Three planet gears in a gripper's reduction stage turn on 3 mm pins, 120° apart and 13.5 mm from the axis, and this part passes their drive, 2.3 N·m at most at 75 rpm, to the pinion shaft. The shaft's end is 8 mm across with two flats 6.45 mm apart, and reaches 5.7 mm below a ball bearing whose inner ring has a 10.6 mm shoulder. Measured down from that bearing, a 14 mm hole in the case ends at 1.9 mm and a round room of 38.8 mm diameter follows; the planets' hubs run from 5.9 mm down, in grease, and 500 sets a year are built.

At 2.3 N·m each pin pushes with 2300 / (3 x 13.5) = 57 N, and the pins stand out on one side only, so they need a firm root. I turn a disc 38 mm across and 3.5 mm thick from 42CrMo4 and ream the pin holes 0.015 mm under size for a press fit. Each hole has 4 mm of steel between it and the rim, so pressing the pin in doesn't bulge the edge.

A hub 10.4 mm across rises to 5.7 mm. It passes the case's hole and stops on the bearing's inner ring without touching the outer one.

The bore is broached to match the shaft's flats, which take the torque. The round part of the bore is slightly under 8 mm, so it grips the shaft and keeps the pins concentric.

The model, in CadQuery:

```python
"""Carrier. Pressed onto the pinion shaft's flats, up to the lower bearing.

z = 0 is the disc's face on the planets' side, 5.7 below that bearing; z points up to the bearing.
"""

import cadquery as cq

LEAD_IN = 0.3
DOWEL_GRIP = 0.02
MODULE, SUN_TEETH, PLANET_TEETH, PLANETS = 0.3, 18, 72, 3
ORBIT_R = MODULE * (SUN_TEETH + PLANET_TEETH) / 2
CARRIER_D, CARRIER_T, CARRIER_HUB_D, CARRIER_H = 38, 3.5, 10.4, 5.7  # the pins stand over 1.5 diameters inside the rim
PLANET_PIN_D = 3
PIN_GRIP = 0.015
LOWER_BEARING = (8, 16, 5, 10.6)  # 688
SHAFT_FLATS = 6.5

shaft = (
    cq.Sketch()
    .circle((LOWER_BEARING[0] - DOWEL_GRIP) / 2)
    .rect(CARRIER_D, SHAFT_FLATS, mode="i")
)
pin_seat_d = PLANET_PIN_D - PIN_GRIP

carrier = (
    cq.Workplane("XY")
    .circle(CARRIER_D / 2)
    .extrude(CARRIER_T)
    .faces(">Z")
    .edges()
    .chamfer(LEAD_IN)
    .faces(">Z")
    .workplane()
    .circle(CARRIER_HUB_D / 2)
    .extrude(CARRIER_H - CARRIER_T)
    .faces(">Z")
    .workplane()
    .placeSketch(shaft)
    .cutThruAll()
    .faces(">Z")
    .workplane()
    .cskHole(SHAFT_FLATS - LEAD_IN, LOWER_BEARING[0] + 2 * LEAD_IN, 90)
    .faces("<Z")
    .workplane()
    .polarArray(ORBIT_R, 0, 360, PLANETS)
    .cskHole(pin_seat_d, pin_seat_d + 2 * LEAD_IN, 90)
)

result = carrier
```
